- Right side of a telescopic fork's fixed base; carries half the rollers that its moving slide runs on.
- Datum: lower rear outer corner; y forward, z up, depth inward.
- Slide: side face at depth 7.5, z 94 to 140.5.
- Rollers: ten 10 mm studs, z 118.5, y 13/39/65/155/245/325/392/460/522/587.
- Guide screws: M8, z 113, y 351/373/542/564.
- Cross members: depth 12, below z 92, at y 14 and 586; M8 bolts z 84, M6 countersunk z 30.
- From below, depth 6: feet M6 at y 21.5/63.5/536.5/578.5, 6 mm dowels y 42.5/557.5; floor M5 at y 110/205/300/395/490.
- End covers: M3, depth 6, z 6/46/86.
- Socket panel: opening 102 × 40 centred on y 145, z 40; M4 at ±57, ±22 from there.
- Load: 500 N down on the front roller, at depth 15.
- Clean room, 120 yearly.

Ten studs in one line decide how this wall is made. It is milled from mild steel plate, with the roller holes reamed, then nickel plated.

It needs two thicknesses. Below z 92 it is 12 mm, which gives the threads in its lower edge and ends enough metal around them. Above, the slide's face is only 7.5 mm in, so the wall thins to a 6.5 mm lip and leaves a 1 mm gap.

The lip carries the rollers. A load of 500 N acts 11.9 mm from its middle. Even if only a 26 mm strip at the wall's end takes it, less the 10 mm hole, the bending stress is 5,900 / (16 × 6.5² / 6) = 52 MPa, which mild steel takes easily.

The lip ends at z 129. Its upper corners are cut off by 4 mm. The panel's opening has 9 mm corners, so a stout cutter can mill it.

CAD program (FreeCAD, mm):

```python
"""Right wall."""

import math
import FreeCAD as App
import Part
from FreeCAD import Vector

LENGTH = 600  # base and middle slide
HOME, FULL = -30, 345  # working ends of the middle slide on the base; the top slide's stroke is 750
FOOT_L = 85
FOOT_T = 15
FOOT_SCREW_PITCH = 42
WALL_T = 12
WALL_LIP_T = 6.5
WALL_STEP_Z, WALL_TOP_Z, WALL_CORNER, WALL_BEVEL = 107, 144, 4, 1
BULKHEAD_Y = 14
BULKHEAD_BOLT_Z = 99
BULKHEAD_SCREW_Z = 45
FLOOR_SCREW_YS = (110, 205, 300, 395, 490)
FLOOR_DOWEL_YS = (160, 440)
LOWER_COVER_Z = 61
LOWER_COVER_PITCH = 40
LOWER_ROLLER_Z = 133.5
LOWER_ROLLER_YS = (13, 39, 65, 155, 245, 325, 392, 460, 522, 587)
GUIDE_PITCH = 22
LOWER_GUIDE_YS = (362, 553)
LOWER_GUIDE_Z = 128  # the side guides bear on the slide at this height, below the holes in the slide's side
MODULE = 2
PITCH = math.pi * MODULE
RACK_Y = 54
DRIVE_Y = RACK_Y + 60.5 * PITCH
HATCH_Z = 74
HATCH_WINDOW = (100, 56)
FLAG_Y = 190
FLAG_L = 36
TRIP = 1
SENSOR_YS = (FLAG_Y - FLAG_L / 2 + HOME + TRIP, FLAG_Y + 120, FLAG_Y + FLAG_L / 2 + FULL - TRIP)  # home, on the way, full reach
HOLDER_Z = 82
HOLDER_LEG = 22
HOLDER_PITCH = 24
PANEL_Y = 145
PANEL_Z = 55
PANEL_PITCH = (114, 44)
PANEL_WINDOW = (102, 40)
CLIP_YS = (505, 385, 265)
CLIP_Z = 34


class Metric:
    def __init__(self, pitch, clear, cone):
        self.pitch, self.clear, self.cone = pitch, clear, cone


METRIC = {3: Metric(0.5, 3.4, 6.72), 4: Metric(0.7, 4.5, 8.96), 5: Metric(0.8, 5.5, 11.2), 6: Metric(1, 6.6, 13.44), 8: Metric(1.25, 9, 17.92)}


class Holes:
    def __init__(self, kind, size, points, way, depth, through=False):
        self.kind, self.size, self.points = kind, size, points
        self.way, self.depth, self.through = way, depth, through


MOUTH = 0.4  # lead-in chamfer of tapped and reamed holes
DOWEL_PRESS = 0.02
POINT = math.tan(math.radians(20))  # of a 140 degree drill
UP = Vector(0, 0, 1)
LEFT = Vector(-1, 0, 0)
FORE = Vector(0, 1, 0)
AFT = Vector(0, -1, 0)
SIDES = (-1, 1)


def pilot_of(holes):
    """Diameter and depth of the drill that goes ahead of a tap or reamer."""
    if holes.kind == "tapped":
        pitch = METRIC[holes.size].pitch
        return holes.size - pitch, holes.depth + 1.5 * pitch + 0.1
    return round(holes.size - 0.2, 1), holes.depth + 0.6


def cut_holes(part, groups):
    for holes in groups:
        cleared = holes.kind == "countersunk"
        r = (METRIC[holes.size].clear if cleared else holes.size) / 2
        points = [Vector(*point) for point in holes.points]
        part = part.cut([Part.makeCylinder(r, holes.depth, p, holes.way) for p in points])
        if holes.kind != "plain":
            mouth = METRIC[holes.size].cone / 2 if cleared else r + MOUTH
            part = part.cut([Part.makeCone(mouth, r, mouth - r, p, holes.way) for p in points])
        if not holes.through:
            d, depth = pilot_of(holes)
            part = part.cut([Part.makeCylinder(d / 2, depth, p, holes.way) for p in points])
            part = part.cut([Part.makeCone(d / 2, 0, d / 2 * POINT, p + holes.way * depth, holes.way) for p in points])
    return part


def both(half):
    return (-half, half)


def pairs(centres, pitch):
    return [centre + side * pitch / 2 for centre in centres for side in SIDES]


FOOT_YS = (FOOT_L / 2, LENGTH - FOOT_L / 2)
BULKHEAD_YS = (BULKHEAD_Y, LENGTH - BULKHEAD_Y)
WALL_H, WALL_STEP = WALL_TOP_Z - FOOT_T, WALL_STEP_Z - FOOT_T
LOWER_COVER_ZS = [LOWER_COVER_Z + k * LOWER_COVER_PITCH for k in (-1, 0, 1)]
PANEL_SCREWS = [(a, b) for a in both(PANEL_PITCH[0] / 2) for b in both(PANEL_PITCH[1] / 2)]
HOLDER_SCREW_Z = HOLDER_Z - HOLDER_LEG + 7
WALL_WINDOWS, WALL_WINDOW_R = {-1: (DRIVE_Y, HATCH_Z, HATCH_WINDOW), 1: (PANEL_Y, PANEL_Z, PANEL_WINDOW)}, 9


def wall_holes(side):
    """The origin lies in the middle of the wall's thickness, at its lower rear edge."""
    face, inward = side * WALL_T / 2, Vector(-side, 0, 0)
    window_y, window_z, _ = WALL_WINDOWS[side]
    holes = [
        Holes("reamed", 10, [(face, y, LOWER_ROLLER_Z - FOOT_T) for y in LOWER_ROLLER_YS], inward, WALL_LIP_T, True),
        Holes("tapped", 8, [(face, y, LOWER_GUIDE_Z - FOOT_T) for y in pairs(LOWER_GUIDE_YS, GUIDE_PITCH)], inward, WALL_LIP_T, True),
        Holes("plain", METRIC[8].clear, [(face, y, BULKHEAD_BOLT_Z - FOOT_T) for y in BULKHEAD_YS], inward, WALL_T, True),
        Holes("countersunk", 6, [(face, y, BULKHEAD_SCREW_Z - FOOT_T) for y in BULKHEAD_YS], inward, WALL_T, True),
        Holes("tapped", 6, [(0, y, 0) for y in pairs(FOOT_YS, FOOT_SCREW_PITCH)], UP, 14),
        Holes("reamed", 6 - DOWEL_PRESS, [(0, y, 0) for y in FOOT_YS + FLOOR_DOWEL_YS * (side < 0)], UP, 9),
        Holes("tapped", 5, [(0, y, 0) for y in FLOOR_SCREW_YS], UP, 10),
        Holes("tapped", 3, [(0, 0, z - FOOT_T) for z in LOWER_COVER_ZS], FORE, 6),
        Holes("tapped", 3, [(0, LENGTH, z - FOOT_T) for z in LOWER_COVER_ZS], AFT, 6),
        Holes("tapped", 4, [(face, window_y + a, window_z + b - FOOT_T) for a, b in PANEL_SCREWS], inward, 7),
    ]
    if side < 0:
        screws = [(y, HOLDER_SCREW_Z) for y in pairs(SENSOR_YS, HOLDER_PITCH)] + [(y, CLIP_Z) for y in CLIP_YS]
        holes.append(Holes("tapped", 4, [(-face, y, z - FOOT_T) for y, z in screws], LEFT, 7.5))
    return holes


def prism(points, way):
    return Part.Face(Part.makePolygon(points + points[:1])).extrude(way)


side = 1

lip = side * (WALL_T / 2 - WALL_LIP_T)
window_y, window_z, window = WALL_WINDOWS[side]

profile = [(side * WALL_T / 2, 0), (side * WALL_T / 2, WALL_H), (lip + side * WALL_BEVEL, WALL_H), (lip, WALL_H - WALL_BEVEL),
           (lip, WALL_STEP), (-side * WALL_T / 2, WALL_STEP), (-side * WALL_T / 2, 0)]
part = prism([Vector(x, 0, z) for x, z in profile], FORE * LENGTH)

corners = [
    prism([Vector(-WALL_T, y - WALL_CORNER, WALL_H), Vector(-WALL_T, y, WALL_H - WALL_CORNER),
           Vector(-WALL_T, y + WALL_CORNER, WALL_H), Vector(-WALL_T, y, WALL_H + WALL_CORNER)], Vector(2 * WALL_T, 0, 0))
    for y in (0, LENGTH)
]
opening = Part.makeBox(2 * WALL_T, window[0], window[1],
                       Vector(-WALL_T, window_y - window[0] / 2, window_z - FOOT_T - window[1] / 2))
opening = opening.makeFillet(WALL_WINDOW_R, [e for e in opening.Edges if e.BoundBox.XLength > WALL_T])
part = part.cut(corners + [opening])

part = cut_holes(part, wall_holes(side))

result = part
Part.show(result)
```
